- Holds the key cylinder inside a lock's steel tube and guides two bolts.
- Datum: cylinder axis (upright) and the tube's inside floor. x runs along the tube.
- Tube inside: 23 wide, 27 high. Cross holes for 4 mm pins at x = ±24, height 11.5. The pins are driven in from -y.
- Drum: 16.2 mm diameter, height 3.3 to 19.8. From locked it turns 90° anticlockwise, seen from above, and must stop at both ends. Two opposite lugs on top, 4 wide, reach radius 7.9, up to height 22.1. Locked, they point to ±y.
- Between the lugs: a 14.5 mm cam, 2.3 thick.
- Roller, 2.5 × 13.8, upright in the drum's side. Locked, its centre is at radius 7.8 on the +x side and it blocks the drum; turning must push it in to 6.7.
- Bolts: 18 wide, 4 thick, sliding along x with undersides at 22.4.
- Closing plate: 35 × 18 × 2, top at 3.1, with 3 mm holes at x = ±13.
- Torque on the blocked drum: 1.5 N m. Damp, salty air.
- 50,000 a year.

The blocked roller is pushed sideways with 1.5 N m / 7.8 mm = 190 N. It bears on a 45° flank, which takes 190 N / cos 45° = 270 N. Zinc carries that easily, so this is a die casting. The mould parts at the deck under the bolts. Only the 16.4 mm bore and the pin holes are machined.

The bore has an upright groove with 45° flanks. It holds the roller when locked and wedges it inward once the drum may turn. Above the bore, a ledge keeps the drum down. The opening in that ledge is 14.7 mm for the cam, with two sectors in which the lugs swing 90° and stop.

The block is 76 mm long and 22 mm wide, 0.5 mm clear a side, with four small ribs that centre it. On top, rails 2 mm high and 18.4 mm apart guide the bolts. Below, two 2.8 mm studs pass through the plate and are riveted. Their heads are 0.8 mm high, within the 1.1 mm left above the floor. Countersunk holes lead in the cross pins.

The model, in CadQuery:

```python
"""Housing. Its studs are riveted over the anti-drill plate, which shuts the cylinder in.

z = 0 lies 7.5 mm below the tube's inside floor, which is at FLOOR_Z.
The sidebar is the roller, and the carrier is the drum.
"""

from math import radians, sqrt, tan
import cadquery as cq

DRAFT = 0.6
BODY_W = 28
BODY_H = 32
BODY_WALL = 2.5
BODY_Z = 5
FLOOR_Z, ROOF_Z = BODY_Z + BODY_WALL, BODY_Z + BODY_H - BODY_WALL
PIN_D = 4
PIN_MOUTH = 5.2
PIN_X = 24
PIN_Z = 19
PLAY = 0.2
TUBE_PLAY = 0.5
CAST_WALL = 2
CAST_DRAFT = 1
CYLINDER_DRAFT = 0.7
CAST_W = BODY_W - 2 * (BODY_WALL + TUBE_PLAY)
HOUSING_HALF, BORE_D, RAIL_W, RAIL_H = 38, 16.4, 1.6, 2
STUD_X, STUD_D, STUD_HEAD_D, STUD_HEAD_H = 13, 2.8, 4.4, 0.8
CAM_D = 14.5
CAM_T = 2.3
LUG_W = 4
BOLT_T = 4
BOLT_W = 18
BOLT_PLAY = 0.6
DECK_Z = ROOF_Z - BOLT_T - BOLT_PLAY
BORE_Z = DECK_Z - CAM_T - 0.3
SERIAL, STRIDE, CUTS, CODED_DISCS = 1, 136457, 6, 7
CODE = (0, *(SERIAL * STRIDE // CUTS ** i % CUTS for i in range(CODED_DISCS)), 0)  # one entry for each disc stacked in the carrier; only their number counts here
DISC_T = 1
SPACER_T = 0.6
PLATE_T = 2
CARRIER_END = 1.5
SIDEBAR_D = 2.5
SIDEBAR_OUT = 7.8
WASHER_H = 0.8
DISC_PITCH, KEY_TIP_Z = DISC_T + SPACER_T, BORE_Z - CARRIER_END
WASHER_Z = KEY_TIP_Z - WASHER_H
PACK_Z = WASHER_Z - len(CODE) * DISC_PITCH
PLATE_Z = PACK_Z - PLATE_T


def level(z):
    return cq.Workplane("XY", origin=(0, 0, z))


def cored(outline, depth, draft):
    """A core that hangs from its outline and widens downward."""
    foot = outline.offset2D(depth * tan(radians(draft)), "intersection")[0]
    foot = foot.moved(cq.Location((0, 0, -depth)))
    return cq.Workplane(obj=cq.Solid.makeLoft([outline, foot], True))


def vee(x, way):
    """A round-bottomed 90 degree seat for the sidebar, centred at x; it opens toward way."""
    side, r = 8, SIDEBAR_D / 2
    seat = (
        cq.Workplane("XY", origin=(x + way * (side / 2 - r) * sqrt(2), 0, BORE_Z))
        .transformed(rotate=(0, 0, 45))
        .rect(side, side)
        .val()
    )
    return seat.fillet2D(r, seat.Vertices())


def pocket():
    """The pocket on the +x side, between the outer walls, the bore's wall and the stud's boss."""
    x, y = HOUSING_HALF - CAST_WALL - 0.4, CAST_W / 2 - CAST_WALL - 0.2
    wall_r, boss_r = BORE_D / 2 + CAST_WALL + 0.5, STUD_HEAD_D / 2

    def on_wall(v):
        return sqrt(wall_r ** 2 - v ** 2), v

    middle = (y + boss_r) / 2
    outline = (
        level(BORE_Z)
        .moveTo(*on_wall(y))
        .lineTo(x, y)
        .lineTo(x, -y)
        .lineTo(*on_wall(-y))
        .threePointArc(on_wall(-middle), on_wall(-boss_r))
        .lineTo(STUD_X, -boss_r)
        .threePointArc((STUD_X + boss_r, 0), (STUD_X, boss_r))
        .lineTo(*on_wall(boss_r))
        .threePointArc(on_wall(middle), on_wall(y))
        .close()
        .val()
    )
    corners = [v for v in outline.Vertices() if abs(v.X - STUD_X) > 0.1]
    return cored(outline.fillet2D(1, corners), BORE_Z - FLOOR_Z, CAST_DRAFT)


def crush_ribs(x, spacing):
    """Four ribs that centre a casting in the body; a tight tube shaves them."""
    return (
        level(DECK_Z)
        .center(x, 0)
        .rarray(spacing, CAST_W - 0.8, 2, 2)
        .circle(0.8)
        .extrude(-12, taper=DRAFT)
    )


def cam_seat():
    """The cam turns in this opening of the deck; the carrier's lugs meet the ends of its two sectors."""
    depth = DECK_Z - BORE_Z
    c = LUG_W / 2 + 0.05 + BORE_D / 2
    sectors = level(DECK_Z).pushPoints([(c, c), (-c, -c)]).rect(BORE_D, BORE_D).extrude(-depth)
    return (
        level(DECK_Z)
        .circle(BORE_D / 2 + PLAY)
        .extrude(-depth)
        .cut(sectors)
        .union(level(DECK_Z).circle((CAM_D + PLAY) / 2).extrude(-depth))
    )


def housing_casting():
    """The shape before machining, but for two things: the mould also cores the bore, 15.5 mm wide at its top, and makes the studs 4 mm long, to give metal for their heads."""
    side_pocket = pocket()
    housing = (
        level(DECK_Z)
        .rect(2 * HOUSING_HALF, CAST_W)
        .extrude(PACK_Z - DECK_Z, taper=DRAFT)
        .cut(side_pocket)
        .cut(side_pocket.mirror("YZ"))
    )
    housing = housing.edges().filter(lambda e: abs(e.Center().z - BORE_Z) < 0.01).fillet(0.6)

    # the sidebar's groove
    housing = housing.cut(cored(vee(SIDEBAR_OUT + PLAY / 2, -1), BORE_Z - FLOOR_Z, CYLINDER_DRAFT))
    housing = housing.cut(cam_seat())

    # rails for the bolts
    rails = (
        cq.Sketch()
        .rarray(HOUSING_HALF + 7, BOLT_W + 2 * PLAY + RAIL_W, 2, 2)
        .rect(HOUSING_HALF - 9, RAIL_W)
        .reset()
        .vertices()
        .fillet(0.6)
        .reset()
    )
    housing = housing.union(level(DECK_Z).placeSketch(rails).extrude(RAIL_H, taper=2))

    # studs for the anti-drill plate
    studs = (
        level(PACK_Z)
        .pushPoints([(-STUD_X, 0), (STUD_X, 0)])
        .circle(STUD_D / 2)
        .extrude(-PLATE_T, taper=DRAFT)
    )
    return housing.union(studs).union(crush_ribs(0, 2 * HOUSING_HALF - 10))


def housing_blank():
    bore = level(BORE_Z).circle(BORE_D / 2).extrude(FLOOR_Z - BORE_Z)
    return (
        housing_casting()
        .cut(bore)
        .copyWorkplane(cq.Workplane("XZ", origin=(0, -CAST_W / 2, 0)))
        .pushPoints([(-PIN_X, PIN_Z), (PIN_X, PIN_Z)])
        .cskHole(PIN_D, PIN_MOUTH, 90, CAST_W)
    )


heads = (
    level(PLATE_Z)
    .pushPoints([(-STUD_X, 0), (STUD_X, 0)])
    .circle(STUD_HEAD_D / 2)
    .extrude(-STUD_HEAD_H)
)

result = housing_blank().union(heads)
```
